A depth camera sits on a flat 4 mm plate on top of a mast. Its heading must be right before its screws are tightened, and a small rest behind it shall see to that.

Measured on the plate, forward from the mast's axis:
- the camera's flat back stands at 55 mm; the camera is 90 mm wide and 25 mm high, with rounded ends;
- the mast's screw at 0 has a head 10.5 mm across, and must stay free for a key;
- two holes of 3.4 mm lie at 45 mm, 20 mm to each side. Screws of 2.9 x 16 mm pass down through them into a lamp housing below, and need 9 mm of thread there;
- the camera's own two M3 screws come up through the plate at 67.5 mm, 22.5 mm to each side. The lamp housing covers their heads, so it goes on after they are tight;
- the plate's straight front edge lies at 80 mm.

The rest may use these same screws. It carries no load but a knock by a hand. Keep it lower than the camera. Damp air, 40 a year.

Squareness comes from a wide contact. The rest offers the camera a flat face 60 mm wide; an error of 0.1 mm across it turns the camera by only 0.1 degrees. The screw holes leave play, so the rest itself must first be lined up on the plate. The face is 20 mm high, below the camera's top.

The body is a shell with 2.5 mm walls, open underneath, and reaches from 13 to 55 mm. That leaves nearly 8 mm between it and the mast screw's head. The shell saves powder and weight at the top of the mast.

Both screws go through it, so once the lamp housing is on, it needs no fastening of its own. Each sits in a 7 mm well with a 3 mm floor. With 3 mm of floor and 4 mm of plate, a 16 mm screw has the 9 mm left that the lamp housing asks.

While the camera is squared, though, the lamp housing is still off and these screws hold nothing. Left loose, the rest could turn by 1.4 degrees in the play of the holes alone. So it is first clamped through the same holes with two M3 x 12 cap screws and nuts, its face 25 mm behind the plate's front edge. A caliper measures this at two places 50 mm apart, clear of the plate's rounded corners; 0.1 mm between the two readings turns the rest by 0.1 degrees. The screws' heads, 5.5 mm across, fit the wells, and below floor and plate 5 mm of thread are left for the nuts. When the camera's screws are tight, these two come out and the lamp housing goes on. They are fitting tools, which serve again on the next robot, so the model doesn't include them.

Wells and thin shell come out of one print in PA12, without tooling. The upper side edges are rounded to 4 mm, which leaves 1.9 mm of wall along them.

CAD program (CadQuery, mm):

```python
"""Camera rest."""

import cadquery as cq

CLEAR = {2: 2.4, 2.5: 2.9, 3: 3.4, 4: 4.5, 5: 5.5, 6: 6.6, 8: 9}  # ISO 273
HEAD_OUTLINE = [(-12, -12), (8, -32), (80, -32), (80, 32), (8, 32), (-12, 12)]
CAMERA = (25, 90, 25)
CAMERA_X = HEAD_OUTLINE[2][0] - CAMERA[0] / 2  # its face is flush with the plate's edge, and nothing lies in its view
REST_FROM, REST_H, REST_R = 13, 20, 4  # behind the camera
REST_WELL, REST_FLOOR = 7, 3  # for the lamp housing's screws, and before them two M3 that clamp the rest while the camera is squared
VISOR_HALF = 30
VISOR_WALL = 2.5
VISOR_BOLTS = [(45, -20), (45, 20)]


def block(xs, ys, zs):
    return cq.Workplane("XY", origin=(xs[0], ys[0], zs[0])).box(
        xs[1] - xs[0], ys[1] - ys[0], zs[1] - zs[0], centered=False
    )


def both(half):
    return -half, half


def make_camera_rest():
    """A shell on the head plate. The camera's back lies against it, which squares the camera before its screws are drawn tight."""
    back = CAMERA_X - CAMERA[0] / 2
    rest = block((REST_FROM, back), both(VISOR_HALF), (0, REST_H))
    rest = rest.faces(">Z").edges("|X").fillet(REST_R)
    rest = rest.cut(
        block((REST_FROM + VISOR_WALL, back - VISOR_WALL), both(VISOR_HALF - VISOR_WALL), (0, REST_H - VISOR_WALL))
    )
    bosses = cq.Workplane("XY").pushPoints(VISOR_BOLTS).circle(REST_WELL / 2 + 2).extrude(REST_H)
    return (
        rest.union(bosses)
        .faces(">Z")
        .workplane(origin=(0, 0, REST_H))
        .pushPoints(VISOR_BOLTS)
        .cboreHole(CLEAR[3], REST_WELL, REST_H - REST_FLOOR)
    )


result = make_camera_rest()
```
